- Side wall of a box boom, 3 m long, with a robot arm hanging from its tip. Each boom has two, so 400 are made a year.
- It stands between a top and a bottom plate, both 450 wide and 3,000 long, whose inner faces are 430 mm apart.
- An end plate closes the box at each end; its inner face lies 18 mm inside the plates' ends.
- The two walls' middles are 424 mm apart. Upright stiffening plates fit between them.
- Clamps for a wire conduit are attached to one wall's outside.
- Loads near the column: 6.7 kN of shear, and 3.1 kN m of twist when the arm starts.

The web has to carry shear and close the box against twist. Shear gives 6,700 / (2 x 430 x 10) = 0.8 MPa. The twist adds 3.1 kN m / (2 x 424 x 440 mm²) = 8.3 N/mm of wall, another 0.8 MPa on 10 mm. A thinner sheet would carry that, but 10 mm matches the plates it is welded to, stays flatter along three metres of fillet, and takes the conduit clamps without dents.

It is a wide flat of S355, sawn to 2,964 mm so that both ends meet the end plates. The height of 430 is a full, straight edge on both long sides, ready for welding.

I leave it without openings. A hole would break the closed section that makes the boom stiff in twist, and the cables have their own way outside.

The model, in CadQuery:

```python
"""Boom web."""

import cadquery as cq

PLATE_T = 10
BOOM_Y0 = -2465
BOOM_Y1 = 535
BOOM_H = 450
BOOM_WEB_IN = 8
BOOM_L = BOOM_Y1 - BOOM_Y0

BOOM_WEB_H = BOOM_H - 2 * PLATE_T
BOOM_WEB_L = BOOM_L - 2 * (PLATE_T + BOOM_WEB_IN)

result = cq.Workplane("XY").box(BOOM_WEB_L, PLATE_T, BOOM_WEB_H)
```
